- Turns with a steered drive wheel. It trips a limit switch at 95° to either side and ends the travel against a fixed post at 100°.
- Datum: the steering axis; z = 0 is the top of the fixed drive plate. Straight ahead, the part points along -x.
- It sits on a gear's upper face at z = 51. Two M8 threads lie at radius 111, 18° to each side of -x.
- A Ø200 motor flange stands on the same face.
- The gear's teeth reach radius 127.5. A fixed bearing ring below reaches radius 140 and z = 28.
- Switches: tops at z = 12, centred at radius 155, range 8 mm.
- Posts: Ø24, up to z = 45, centred at radius 153, 111.3° to either side of -x.
- Load: the steering's peak of 400 N m, stopped at the posts.
- Indoors, beside greased gears; 400 a year.

A strip that lies on the gear, passes over the teeth and hangs down outside the bearing ring reaches both switches and posts. One bend in 8 mm S355 makes it, with an inside radius of 15, zinc-plated.

The hanging leg spans radius 149 to 157, 9 mm clear of the ring. Its tip is at z = 15. That is 3 mm above the switches, well inside their range, and it overlaps the posts by 30 mm.

At the stop the leg's side touches the post at a lever of √(153² - 30²) = 150 mm. The force is 400 / 0.150 = 2.7 kN, about 25 mm below the flat part. The leg is 36 mm wide, so that it meets the posts at 100°, and 8 thick. It takes the force edge-on: 67 N m / 1,728 mm³ = 39 MPa. The same moment twists the neck, at about 100 MPa.

The foot widens to 92 mm to hold the two screws, 69 mm apart in Ø9 holes. Its inner edge is an arc of Ø202, which leaves 1 mm to the motor's flange.

The part in build123d (millimetres):

```python
"""Steering dog. Passes over the limit switches, and ends the steering at the stop posts.

Built about the steering axis. Here z = 0 is the floor: the drive plate's top, from which the brief measures, is at z = 282.
"""

import math
from build123d import *

SIDES = (-1, 1)
Z = (0, 0, 1)
CLEAR = {3: 3.4, 4: 4.5, 5: 5.5, 6: 6.6, 8: 9, 10: 11, 12: 13.5}  # ISO 273 clearance holes


def polar(r, degrees):
    return r * math.cos(math.radians(degrees)), r * math.sin(math.radians(degrees))


PLATE_Z = 262
PLATE_T = 20
PLATE_TOP = PLATE_Z + PLATE_T
RING_H = 30
RING_SEAT = 2
RING_STEP = 3
RING_Z = PLATE_TOP - RING_SEAT
GEAR_T = 20
GEAR_Z = RING_Z + RING_STEP + RING_H
MOTOR_Z = GEAR_Z + GEAR_T
MOTOR_FLANGE_D = 200
DOG_R, DOG_W, DOG_T, DOG_SCREWS, DOG_TIP_Z = 153, 36, 8, [polar(111, 180 + s * 18) for s in SIDES], PLATE_TOP + 15


def outline(*points, mode=Mode.ADD):
    """Sketches an outline through (x, y) or (x, y, radius) corners."""
    with BuildSketch(mode=Mode.PRIVATE) as face:
        Polygon(*(p[:2] for p in points), align=None)
        for x, y, r in (p for p in points if len(p) == 3):
            fillet(face.vertices().sort_by_distance((x, y, 0))[0], r)
    add(face.sketch, mode=mode)


def bent(t, r, *face):
    """Sketches a bent sheet's section: t thick to the left of the line face, with inside radius r."""
    points = [Vector(p) for p in face]
    left = [Vector(Z).cross(b - a).normalized() for a, b in zip(points, points[1:])]
    near, far = [face[0]], [tuple(points[0] + left[0] * t)[:2]]
    for p, a, b in zip(points[1:], left, left[1:]):
        q, outside = p + (a + b) * (t / (1 + a.dot(b))), a.cross(b).Z > 0
        near.append((p.X, p.Y, r + t * outside))
        far.append((q.X, q.Y, r + t * (not outside)))
    outline(*near, face[-1], tuple(points[-1] + left[-1] * t)[:2], *far[::-1])


def holes(d, spots):
    with Locations(*spots):
        Circle(d / 2, mode=Mode.SUBTRACT)


reach, foot, neck = DOG_R + DOG_T / 2, 46, DOG_W / 2
with BuildPart() as part:
    with BuildSketch(Plane.XZ):
        bent(DOG_T, 15, (-80, MOTOR_Z + DOG_T), (-reach, MOTOR_Z + DOG_T), (-reach, DOG_TIP_Z))
    extrude(amount=foot, both=True)
    with BuildSketch(Plane.XY.offset(DOG_TIP_Z)):
        outline((-80, foot), (-118, foot, 8), (-128, neck, 6), (-reach, neck), (-reach, -neck), (-128, -neck, 6), (-118, -foot, 8), (-80, -foot))
        holes(MOTOR_FLANGE_D + 2, [(0, 0)])
        holes(CLEAR[8], DOG_SCREWS)
    extrude(amount=MOTOR_Z + DOG_T - DOG_TIP_Z, mode=Mode.INTERSECT)

result = part.part
```
